Mist leaves a disinfection robot's head through three round outlets in its lid, and 900 of these are needed a year. Each sits in a 24 mm hole in a 3 mm plastic wall, on a flat seat that leans 22 degrees from level. Behind the wall lies a foam ring, 2 mm thick when squeezed, and then a pipe of 28 mm bore that brings up to 11 m³/h of air laden with peroxide fog. Drops that form at the outlet should run back into the pipe and not into the foam. The outlet must cover the hole's edge, be easy to wipe and be visible as the place where mist comes out. It carries no load beyond a cleaning hand.

A plain round part in these numbers is quickest to turn from rod. PVC resists peroxide, bonds well and comes coloured through, so blue rod marks the outlet without paint.

The bore is 20 mm. At 11 m³/h the air passes at 11 / 3600 / 0.000314 = 9.7 m/s at most. The spigot is 23.8 mm across, a close fit in the 24 mm hole, with 1.9 mm of wall.

Its length answers the drops. It reaches 8 mm below the seat: 3 mm through the wall, 2 mm past the foam and 3 mm into the pipe. What condenses in the bore drips off inside the pipe. A small bevel helps the spigot in.

The flange is 42 mm across and hides the hole and the glue. It stands 0.3 mm off the seat, which leaves room for the bond. It is only 5 mm high and bevelled outside, so a cloth slides over it. The mouth is bevelled inside, from 24 to 20 mm.

The part in CadQuery (millimetres):

```python
"""Nozzle."""

import cadquery as cq

NOZZLE_D = 42

SPIGOT_D = 24
NOZZLE = [(10, -8), (SPIGOT_D / 2 - 0.6, -8), (SPIGOT_D / 2 - 0.1, -7.5), (SPIGOT_D / 2 - 0.1, 0.3), (NOZZLE_D / 2, 0.3), (NOZZLE_D / 2, 3), (NOZZLE_D / 2 - 3, 5), (12, 5), (10, 3)]

result = cq.Workplane("XZ").polyline(NOZZLE).close().revolve(360, (0, 0, 0), (0, 1, 0))
```
